We need 600 a year of the piece that carries two grippers on a swivel shaft. Datum: its lowest end, on the shaft's axis; z up.
- Shaft flange 42 × 7 mm, underside at z = 40: M4 threads at x = ±11, y = ±13.5; dowel hole at x = 17.7; air holes at x = ±9.5, y = ±5.5; eight thin leads from a recess in its centre, 13.3 mm along x and 17 along y.
- Fixed housing above z = 53, with a 42 mm boss down to 47.5.
- Grippers, 1 kg each, on two faces square to each other and 45° to the axis. Bases 60 by 68 mm; M5 on 40 by 58; 5 mm pins 58 apart; two air ports 11 apart, 9.9 from the centre.
- Connector plates on y = ±24, M3 screws at x = ±24, z = 48. Their leads need a loop of slack behind them.
- Loads at z = 0: 800 N along the axis, 200 N across.
- Coolant. Sweep under 150 mm.

Two faces at 45° make a V. Its legs are 8.5 mm thick, so that M5 threads run right through them, and 68 mm wide to match the gripper bases. Between them a 48 mm web carries the connector plates. The corners sweep 132 mm. It is milled from 6061-T6 bar, two set-ups at 45°, and hard anodised.

The flange sinks into a 42 mm seat, with four M4 screws from below through 6 mm of metal. Air drops 10 mm from the flange in 2.5 mm holes and meets 3.2 mm ports drilled square to the tool faces. Behind each connector plate a room 9 by 15 mm takes the leads' slack. Its roof is only 1 mm under the flange seat.

Coolant that gathers round the boss runs out through a 6 mm gutter at both ends. On a bare seat, some would still creep under the flange to the leads' 7 mm hole. A rubber ring has no room: it would have to lie outside the flange's recess, and so over the rooms, where its 1.15 mm seat would break through the 1 mm roof. So the seat gets a thin film of coolant-proof flange sealant, from 28 mm diameter, just outside the air rings, out to its rim, before the flange goes in. The film also surrounds the screw and dowel holes, and is renewed whenever the carrier comes off. The top stays 0.5 mm below the housing, a gap that needs guarding.

CAD program (build123d, mm):

```python
"""Carrier."""

import math
from build123d import *

PITCH = {2: 0.4, 3: 0.5, 4: 0.7, 5: 0.8, 6: 1.0}
CLEARANCE = {2: 2.2, 3: 3.4, 4: 4.5, 6: 6.6}
DRILL_POINT = 118
LEAD_IN = 0.4
CHANNEL_D = 3.2  # air drillings
CORD = 1.5  # of all O-rings
SEAT_DEPTH = 1.15  # squeezes a face ring by 23%
PORT_RING_D = 3
PORT_SEAT_D = PORT_RING_D + 2 * CORD
DOWEL_D = 4
DOWEL_TIGHT = DOWEL_D - 0.02
DOWEL_SET = 5
HOUSING_Z = 71.5
BOSS_Z = -24
FLANGE_D = 42
FLANGE_THICK = 7
FLANGE_GAP = 0.5
PINION_Z = HOUSING_Z + BOSS_Z - FLANGE_GAP - FLANGE_THICK
AIR_ANGLES = (30, 150, 210, 330)
AIR_R = 11
AIR_D = 2.5
AIR_PORTS = [(AIR_R * math.cos(math.radians(a)), AIR_R * math.sin(math.radians(a))) for a in AIR_ANGLES]
FLANGE_SCREWS = [(x * 11, y * 13.5) for x in (-1, 1) for y in (-1, 1)]
FLANGE_DOWEL = (17.7, 0)
LEAD_HOLE_D = 7
CARRIER_WIDTH, CARRIER_HEIGHT, TIP_FLAT, LEG_THICK, LEG_FILLET = 113, 52.5, 13, 8.5, 6
CARRIER_WEB, CARRIER_DEPTH = 48, 68
LEG_APEX = LEG_THICK * math.sqrt(2) - TIP_FLAT / 2
CARRIER_HALF = [(TIP_FLAT / 2, 0), (CARRIER_WIDTH / 2, (CARRIER_WIDTH - TIP_FLAT) / 2), (CARRIER_WIDTH / 2, CARRIER_HEIGHT)]
CARRIER_OUTLINE = CARRIER_HALF + [(-x, z) for x, z in reversed(CARRIER_HALF)]
TOP_RELIEF_D, TOP_RELIEF_Z = 87, 51.5
BOSS_ROOM_D, BOSS_ROOM_Z = 43.5, PINION_Z + FLANGE_THICK
TOOL_CENTRE_X, TOOL_PATTERN, TOOL_PIN_D = 30, (40, 58), 5  # four M5 and two H7 pin holes on each tool face
TOOL_PORT_X = 23
TOOL_PORT_DEPTH = (TOOL_PORT_X - AIR_PORTS[0][0]) * math.sqrt(2) + 1.5
AIR_DROP_Z = 2 * TOOL_PORT_X - AIR_PORTS[0][0] - TIP_FLAT / 2
FLANGE_SINK_D, FLANGE_SINK_Z = 8, PINION_Z - 6
LEAD_WAY_WIDTH, LEAD_WAY_HEIGHT, LEAD_WAY_Z = 9, 15, 31.5  # a room behind each plate holds a service loop
LEAD_CROSS_D = 6  # joins both rooms to the leads' hole in the middle of the flange seat
GRIP_Y = 6
DRAIN_WIDTH = 6  # lets coolant out of the boss's room at both ends
TIP_HOLE_Z, TIP_THREAD, PLATE_THREAD = 10.7, 6, 7.5
SOCKET_Z = 40
PLATE_SCREWS = [(-24, 8), (24, 8)]
DOWN = (Align.CENTER, Align.CENTER, Align.MAX)
UP = (Align.CENTER, Align.CENTER, Align.MIN)


def on(normal, *points):
    """Places for holes in a face that looks along normal."""
    return Locations(*[Plane(Vector(p), z_dir=normal).location for p in points])


def point_length(d):
    return d / 2 / math.tan(math.radians(DRILL_POINT / 2))


def core(d):
    """Tap drill of a coarse thread."""
    return round(d - PITCH[d], 2)


def sink(d, depth):
    """A flat-bottomed round recess."""
    Cylinder(d / 2, depth, align=DOWN, mode=Mode.SUBTRACT)


def drill(d, depth):
    """A blind hole with the drill's point; depth is that of its full diameter."""
    sink(d, depth)
    with Locations((0, 0, -depth)):
        Cone(0, d / 2, point_length(d), align=DOWN, mode=Mode.SUBTRACT)


def tap(d, thread, depth=None):
    """A tapped blind hole, drilled two pitches deeper unless it goes on as an airway."""
    drill(core(d), depth or thread + 2 * PITCH[d])
    sink(d, thread)


def lead_in(d, width=LEAD_IN, length=None):
    Cone(d / 2, d / 2 + width, length or width, align=DOWN, mode=Mode.SUBTRACT)


def dowel_hole(d, depth):
    """Reamed to depth, drilled 0.6 deeper."""
    drill(DOWEL_D - 0.2, depth + 0.6)
    sink(d, depth)
    lead_in(d)


def rounded(corners):
    """A sketch through corners (x, y, radius)."""
    with BuildSketch() as sketch:
        Polygon(*[c[:2] for c in corners], align=None)
        for x, y, radius in corners:
            if radius > 0:
                fillet(sketch.vertices().sort_by_distance((x, y, 0))[0], radius)
    return sketch.sketch


def face_points(centre, normal, pattern):
    """Four screw holes and two pin holes of a sloping face."""
    along = Vector(0, 1, 0).cross(normal)
    at = lambda u, side: centre + along * u + Vector(0, side * pattern[1] / 2, 0)
    return [at(u * pattern[0] / 2, side) for u in (-1, 1) for side in (-1, 1)], [at(0, side) for side in (-1, 1)]


def tool_normal(side):
    return Vector(side, 0, -1).normalized()


def tool_point(side, x=TOOL_CENTRE_X, y=0.0):
    return Vector(side * x, y, x - TIP_FLAT / 2)


with BuildPart() as carrier:
    with BuildSketch(Plane.XZ):
        Polygon(*CARRIER_OUTLINE, align=None)
    extrude(amount=CARRIER_DEPTH / 2, both=True)
    # the web stands back from the legs on both sides
    hollow = rounded([(0, LEG_APEX, LEG_FILLET), (CARRIER_HEIGHT, LEG_APEX + CARRIER_HEIGHT, 0), (-CARRIER_HEIGHT, LEG_APEX + CARRIER_HEIGHT, 0)])
    for side in (-1, 1):
        extrude(Plane.XZ.offset(side * CARRIER_WEB / 2) * hollow, amount=side * CARRIER_DEPTH, mode=Mode.SUBTRACT)
        with on((0, side, 0), *[(x, side * CARRIER_WEB / 2, SOCKET_Z + y) for x, y in PLATE_SCREWS]):
            tap(3, PLATE_THREAD)
        with on((0, side, 0), (0, side * CARRIER_WEB / 2, TIP_HOLE_Z)):
            tap(3, TIP_THREAD)
    # seat of the shaft's flange; a film of sealant from 28 mm diameter to the rim keeps coolant from the leads
    with Locations((0, 0, CARRIER_HEIGHT)):
        sink(TOP_RELIEF_D, CARRIER_HEIGHT - TOP_RELIEF_Z)
        sink(BOSS_ROOM_D, CARRIER_HEIGHT - BOSS_ROOM_Z)
        sink(FLANGE_D, CARRIER_HEIGHT - PINION_Z)
    with Locations((0, 0, BOSS_ROOM_Z)):
        lead_in(FLANGE_D)
    with Locations((*FLANGE_DOWEL, PINION_Z)):
        dowel_hole(DOWEL_TIGHT, DOWEL_SET)
    with on((0, 0, -1), *[(*p, 0) for p in FLANGE_SCREWS]):
        CounterBoreHole(CLEARANCE[4] / 2, FLANGE_SINK_D / 2, FLANGE_SINK_Z)
    with Locations((0, 0, BOSS_ROOM_Z)):
        Box(CARRIER_WIDTH, DRAIN_WIDTH, CARRIER_HEIGHT, align=UP, mode=Mode.SUBTRACT)
    # the leads' way to both socket plates
    for side in (-1, 1):
        with BuildSketch(Plane.XZ.offset(side * GRIP_Y)):
            with Locations((0, LEAD_WAY_Z)):
                SlotOverall(LEAD_WAY_HEIGHT, LEAD_WAY_WIDTH, rotation=90)
        extrude(amount=side * CARRIER_DEPTH, mode=Mode.SUBTRACT)
    with on((0, 1, 0), (0, GRIP_Y, LEAD_WAY_Z)):
        sink(LEAD_CROSS_D, 2 * GRIP_Y)
    with Locations((0, 0, PINION_Z)):
        drill(LEAD_HOLE_D, PINION_Z - LEAD_WAY_Z)
    # gripper air, and the tool faces; the rings for these ports come with the grippers
    with Locations(*[(*p, PINION_Z) for p in AIR_PORTS]):
        drill(AIR_D, PINION_Z - AIR_DROP_Z)
        sink(PORT_SEAT_D, SEAT_DEPTH)
    for side in (-1, 1):
        normal = tool_normal(side)
        with on(normal, *[tool_point(side, TOOL_PORT_X, hand * AIR_PORTS[0][1]) for hand in (-1, 1)]):
            drill(CHANNEL_D, TOOL_PORT_DEPTH)
            sink(PORT_SEAT_D, SEAT_DEPTH)
        screws, pins = face_points(tool_point(side), normal, TOOL_PATTERN)
        with on(normal, *screws):
            sink(5, LEG_THICK + 1)
        with on(normal, *pins):
            sink(TOOL_PIN_D, LEG_THICK + 1)
            lead_in(TOOL_PIN_D)

result = carrier.part
```
